Insulate the outermost live bars of a 1000 V busway section. The bar must stay insulated through 180 minutes at 950 °C, and in daily use it runs at about 100 °C.

Datum: the housing's end face, x positive into the housing. The tinned bar is 180 × 6 mm with 1 mm edge radii. It runs straight from x = 240 to x = −8, steps 23.25 mm sideways at 40° on a 10 mm middle-line radius, and runs on to its tip at x = −132. The last 62 mm must be bare for contact.

Inside the housing, bar and insulation share a gap of 10 mm between mica sheets. Clamps close that gap and should find no air in it. Fibre boards stand at 92 mm on either side of the centre line. Heat has to leave through the insulation. We need 4,800 a year.

The covering must follow a cranked bar without thinning at the bends and must not melt away in a fire. A ceramic-forming silicone, moulded directly round the bar, does both. Tape would need a winder that can follow the crank.

On each face the wrap is 2.05 mm thick, so bar and wrap measure 10.1 mm in a 10 mm gap. Shut in between bar, mica and boards, the rubber hardly yields. The clamps bow over that 0.1 mm instead and keep the faces pressed together, which closes the air gaps that would hold heat. More thickness would only add thermal resistance and clamp load.

At the edges it is 2 mm thick, which makes it 184 mm wide, exactly the distance between the boards. The outer corners have a 1.5 mm radius. Three fine lines run along each edge.

The wrap starts at x = 240, keeps the same section round both bends and stops square at x = −70, leaving the last 62 mm of bar clean for contact.

The model, in FreeCAD:

```python
"""Outer wrap."""

from math import cos, radians, sin, tan

import FreeCAD as App
import Part
from FreeCAD import Vector

STUB = 240  # each section runs on to its next joint and is cut off here
BAR_W = 180
BAR_T = 6
BAR_EDGE = 1
BAR_R = 10
WRAP, WRAP_R, PLIES, PLY_LINE = 2, 1.5, 4, 0.3
MICA, SQUEEZE = 1, 0.1  # mica on both faces of every live bar; each wrap is this much thicker than its room
BAR_TIP = -132
WRAP_TIP = -70
BAR_KINK = -8
STACK_Z = 4.5
SLOT_PITCH = 26.5
STACK_W, STACK_PITCH = BAR_W + 2 * WRAP, BAR_T + 2 * WRAP + MICA
LEVELS = (-1.5, -0.5, 0.5, 1.5)  # N, L3, L2, L1
BAR_Z = [STACK_Z + k * STACK_PITCH for k in LEVELS]
SLOT_Z = [STACK_Z + k * SLOT_PITCH for k in LEVELS]
OUTER_CRANK = (BAR_KINK, SLOT_Z[3] - BAR_Z[3], 40)  # first bend, rise, angle


def bent_path(points, radius):
    """A line through the points, with its corners rounded."""
    edges = []
    last = points[0]
    for before, corner, after in zip(points, points[1:], points[2:]):
        u = (before - corner).normalize()
        v = (after - corner).normalize()
        half = u.getAngle(v) / 2
        start = corner + u * (radius / tan(half))
        end = corner + v * (radius / tan(half))
        middle = corner + (u + v).normalize() * (radius / sin(half) - radius)
        edges.append(Part.LineSegment(last, start).toShape())
        edges.append(Part.Arc(start, middle, end).toShape())
        last = end
    edges.append(Part.LineSegment(last, points[-1]).toShape())
    return Part.Wire(edges)


def strip_section(x, thick, wide, edge, plies):
    """The rounded outline of a strip, across the x axis."""
    y, z = wide / 2, thick / 2
    bulge = edge * (1 - cos(radians(45)))
    side = [(y, edge - z)]
    for k in range(1, plies):
        line_z = k * thick / plies - z
        side += [(y, line_z - PLY_LINE), (y - PLY_LINE, line_z), (y, line_z + PLY_LINE)]
    side.append((y, z - edge))

    edges = []
    for s in (1, -1):
        edges += Part.makePolygon([Vector(x, s * py, s * pz) for py, pz in side]).Edges
        a, b, c, d, e, f = [
            Vector(x, s * py, s * pz)
            for py, pz in (
                (y, z - edge),
                (y - bulge, z - bulge),
                (y - edge, z),
                (edge - y, z),
                (bulge - y, z - bulge),
                (-y, z - edge),
            )
        ]
        edges.append(Part.Arc(a, b, c).toShape())
        edges.append(Part.LineSegment(c, d).toShape())
        edges.append(Part.Arc(d, e, f).toShape())
    return Part.Wire(edges)


def bent(points, thick, wide, radius, edge, plies=0):
    """A strip bent along its middle line; fine grooves divide each edge into the given number of bands."""
    path = bent_path([Vector(x, 0, z) for x, z in points], radius)
    section = strip_section(points[0][0], thick, wide, edge, plies)
    return path.makePipeShell([section], True, False)


def crank(kink, rise, angle, tip):
    return [(STUB, 0), (kink, 0), (kink - rise / tan(radians(angle)), rise), (tip, rise)]


shape = OUTER_CRANK

wrap = bent(crank(*shape, WRAP_TIP), BAR_T + 2 * WRAP + SQUEEZE, STACK_W, BAR_R, WRAP_R, PLIES)
bar = bent(crank(*shape, BAR_TIP), BAR_T, BAR_W, BAR_R, BAR_EDGE)

result = wrap.cut(bar).removeSplitter()
Part.show(result)
```
